- Roof of a small racing drone. It carries a customer's 80 g action camera, stuck on near the centre, and two radios taped beneath.
- Datum: craft centre, y to the nose.
- Tail support: a moulded seat under the plate from y -56 to -29, with M2 threads at (+/-9, -47). Its aerial holder, 23 x 6.6 mm, rises through the plate at (0, -34).
- Antenna socket at (0, -57): 6.35 mm thread with one flat toward the tail, which must stop it turning. Its washer is 10.2 mm across.
- Nose support: a hood platform on top of the plate from y 32, with M2 screws through at (0, 40) and (0, 50). A cable plug passes at (0, 45) through a 6.4 x 3.4 mm slot in the platform.
- Side ledges: under the plate at x 15.5 to 18.5, y -6 to 13.
- Load: 2.6 N from the camera at full thrust.
- Quantity: 3,000 a year; outdoor use.

Nothing here stands out of the plane, so a routed sheet of 1.5 mm phenolic laminate does the job.

Between the screws at y -47 and y 40 the camera's 2.6 N gives 2.6 x 47 x 40 / 87 = 56 N mm. At the centre the plate is 34.7 mm wide, so the stress is only 4.3 MPa.

The plate is 37.4 mm wide back from y -8, and tapers forward over the ledges to a 19 mm tongue under the hood's platform. The tail is a half circle round the antenna.

The aerial holder gets a slot of 24.4 x 8 mm, 0.7 mm clear all round, which leaves a 6.5 mm strip on each side. The antenna hole is 6.5 mm with a flat, so the socket can't turn while its nut is tightened. Screw holes are 2.2 mm, and the cable slot matches the platform's.

CAD program (FreeCAD, mm):

```python
"""Top plate."""

import math

import FreeCAD as App
import Part
from FreeCAD import Vector

PLATE_T = 1.5
ROUT_R = 1.1
CLEAR_M2 = 2.2
SEAT_SCREW, GPS_SCREWS, GPS_LEAD = (9, -47), [(0, 40), (0, 50)], (0, 45)
PLUG_SLOT = (6.4, 3.4, ROUT_R)  # passes a 4-way Pico-EZmate plug
ROOF_R, ROOF_CENTRE_Y = 18.7, -55
ROOF_EDGE = [(ROOF_R, ROOF_CENTRE_Y), (ROOF_R, -8), (15, 14), (12, 31.5), (9.5, 34), (9.5, 53.5)]
MUSHROOM_Y = -57
SMA_HOLE = 6.5
SMA_HOLE_FLAT = 6
WHIP_Y = -34
VEE_X = 11.5
VEE_W = 6.6


def both(*points):
    """Each point and its twin on the left."""
    return [(side * p[0], *p[1:]) for p in points for side in (1, -1)]


def whole(half):
    """An outline from its right half."""
    return [*half, *((-x, y) for x, y in reversed(half) if x)]


def round_inside_corners(plate, radius):
    """Gives every inside corner of the outline the router's radius."""
    corners = [Vector(x, y, PLATE_T / 2) for x, y in both(ROOF_EDGE[4])]
    inside = [e for e in plate.Edges if any(e.CenterOfMass.distanceToPoint(c) < 0.001 for c in corners)]
    return plate.makeFillet(radius, inside)


def holes(points, diameter):
    return [Part.makeCylinder(diameter / 2, PLATE_T, Vector(x, y, 0)) for x, y in points]


def rounded_slot(centre, length, width, radius):
    """A rectangular cutter with rounded upright edges."""
    x, y = centre
    box = Part.makeBox(length, width, PLATE_T, Vector(x - length / 2, y - width / 2, 0))
    upright = [e for e in box.Edges if abs(e.CenterOfMass.z - PLATE_T / 2) < 0.001]
    return box.makeFillet(radius, upright)


def sma_hole():
    """The D-hole of an SMA bulkhead socket."""
    r = SMA_HOLE / 2
    flat_y = r - SMA_HOLE_FLAT
    # centre of the right corner's radius, which touches the flat and the circle
    cy = flat_y + ROUT_R
    cx = math.sqrt((r - ROUT_R) ** 2 - cy ** 2)
    end = math.atan2(cy, cx)
    middle = (end - math.pi / 2) / 2

    on_flat = Vector(cx, flat_y, 0)
    on_corner = Vector(cx + ROUT_R * math.cos(middle), cy + ROUT_R * math.sin(middle), 0)
    on_circle = Vector(r * math.cos(end), r * math.sin(end), 0)
    left_flat, left_corner, left_circle = [Vector(-p.x, p.y, 0) for p in (on_flat, on_corner, on_circle)]

    wire = Part.Wire([
        Part.LineSegment(left_flat, on_flat).toShape(),
        Part.Arc(on_flat, on_corner, on_circle).toShape(),
        Part.Arc(on_circle, Vector(0, r, 0), left_circle).toShape(),
        Part.Arc(left_circle, left_corner, left_flat).toShape(),
    ])
    return Part.Face(wire).extrude(Vector(0, 0, PLATE_T))


points = [Vector(x, y, 0) for x, y in whole(ROOF_EDGE)]
roof_end = Part.Arc(points[-1], Vector(0, ROOF_CENTRE_Y - ROOF_R, 0), points[0])
plan = Part.Wire(Part.makePolygon(points).Edges + [roof_end.toShape()])
plate = Part.Face(plan).extrude(Vector(0, 0, PLATE_T))
plate = round_inside_corners(plate, ROUT_R)

result = plate.cut([
    rounded_slot((0, WHIP_Y), 2 * VEE_X + 1.4, VEE_W + 1.4, ROUT_R),
    sma_hole().translated(Vector(0, MUSHROOM_Y, 0)),
    *holes([*both(SEAT_SCREW), *GPS_SCREWS], CLEAR_M2),
    rounded_slot(GPS_LEAD, *PLUG_SLOT),
])
Part.show(result)
```
